The rear of two bar lights tilts on this stub and is wired through it; its stop pin must also keep the rear light out of the front's place, and 150 are needed a year. Along the axis from its inner end, the cover holds it in a 25 mm recess 3.5 mm deep, with four 3.4 mm screw holes on a 17 mm circle and a 5 mm wire bush; a 25 H7 split block grips it from 6 to 31 mm, with a 9.5 mm wide pocket centred at 13.5 mm for an 8 x 12 mm pin 6 mm proud, 45° from the cover's holes (the front light's lies at 18.5 mm); and a connector with 6 mm of M10 x 1 thread closes the outer end. Leans bring 300 N across it and 14 N m against the stop, and graphite dust must stay out.

I turn the stub from 6061-T6, 24.96 mm in diameter and 32 mm long, and anodise it. A 5 mm bore continues the bush's way for the wires, and an M10 x 1 thread, 7 mm deep, takes the connector.

The pin's seat lies 13.5 mm from the inner end. An 8 mm pin has only 0.75 mm of play on each side in its pocket, so 5 mm of offset keeps it from entering the front light's block.

The seat is reamed for a press fit and 6.5 mm deep. Its drill point ends 1.1 mm short of the wire bore. If the clamp slips, 14 N m meets the pin about 15.5 mm from the axis, with 14 / 0.0155 = 900 N.

Four M3 threads for the cover, 8 mm deep, straddle the pin at 45° and leave 2.2 mm of metal to its seat. An O-ring groove 2 mm from the inner end seals the stub in its recess.

The part in OpenSCAD (millimetres):

```openscad
// Rear feed stub.

$fn = 96;

PROFILE = 40;
HALF = PROFILE / 2;
WIDTH = 840;
POST_X = WIDTH / 2 - HALF;
PIVOT_D = 25;
PIVOT_PLAY = 0.04;
BLOCK_T = 25;
STUB_END = POST_X + BLOCK_T / 2 + 1;
PIN_D = 8;
PIN_PROUD = 6;
LIGHT_PIN_L = 12;
PIN_ROOM = 0.5;
REAR_KEY = 5;  // the rear light's pin and pocket lie so much further in, so that neither light seats in the other's place
STUB_CHAMFER = 0.5;
LIGHT_L = 750;
COVER_T = 10;
COVER_RECESS = 3.5;
CORD_GROOVE_W = 1.4;
CORD_GROOVE_DEPTH = 0.75;
STUB_RING_AT = 2;
LIGHT_STUB_L = STUB_END - (LIGHT_L / 2 + COVER_T - COVER_RECESS);
LIGHT_STUB_PCD = 17;
LIGHT_STUB_THREAD = 8;
WIRE_BORE = 5;
FEED_THREAD = 7;
LIGHT_STUB_STAGGER = 45;  // from the stop pin to a stub's nearest screws, whose holes so pass its seat on either side
PITCH = [[3, 0.5], [4, 0.7], [5, 0.8], [6, 1], [8, 1.25], [10, 1], [12, 1], [16, 1.5]];  // from M10 on, the connectors' fine threads
PRESS = 0.02;  // interference of pins in their reamed seats
DRILL_POINT = 0.3;  // its height, in diameters
eps = 0.01;

// A hole down from z = 0.
module hole(d, depth) {
    translate([0, 0, -depth])
        cylinder(d = d, h = depth + eps);
}

// Blind tapped hole down from z = 0, drilled three pitches deeper.
module tapped(d, depth) {
    pitch = lookup(d, PITCH);
    hole(d, depth);
    hole(d - pitch, depth + 3 * pitch);
}

// Blind hole down from z = 0, with the drill's point.
module drilled(d, depth) {
    rotate_extrude()
        polygon([
            [0, -depth - DRILL_POINT * d],
            [d / 2, -depth],
            [d / 2, eps],
            [0, eps]
        ]);
}

// The reamed hole for a stub's stop pin, which points along +x.
module pin_seat(stub_length, pin_length) {
    translate([PIVOT_D / 2, 0, stub_length - (STUB_END - POST_X)])
        rotate([0, 90, 0])
            drilled(PIN_D - PRESS, pin_length - PIN_PROUD + PIN_ROOM);
}

module plain_stub() {
    r = (PIVOT_D - PIVOT_PLAY) / 2;
    difference() {
        rotate_extrude()
            difference() {
                polygon([
                    [0, 0],
                    [r - STUB_CHAMFER, 0],
                    [r, STUB_CHAMFER],
                    [r, LIGHT_STUB_L - STUB_CHAMFER],
                    [r - STUB_CHAMFER, LIGHT_STUB_L],
                    [0, LIGHT_STUB_L]
                ]);
                translate([PIVOT_D / 2, STUB_RING_AT])
                    square([2 * CORD_GROOVE_DEPTH, CORD_GROOVE_W], center = true);
            }
        for (i = [0 : 3])
            rotate([0, 0, LIGHT_STUB_STAGGER + i * 90])
                translate([LIGHT_STUB_PCD / 2, 0, 0])
                    rotate([180, 0, 0])
                        tapped(3, LIGHT_STUB_THREAD);
    }
}

key = REAR_KEY;

difference() {
    plain_stub();
    pin_seat(LIGHT_STUB_L - key, LIGHT_PIN_L);
    translate([0, 0, -eps])
        cylinder(d = WIRE_BORE, h = LIGHT_STUB_L + 2 * eps);
    translate([0, 0, LIGHT_STUB_L])
        tapped(10, FEED_THREAD);  // for the connector
}
```
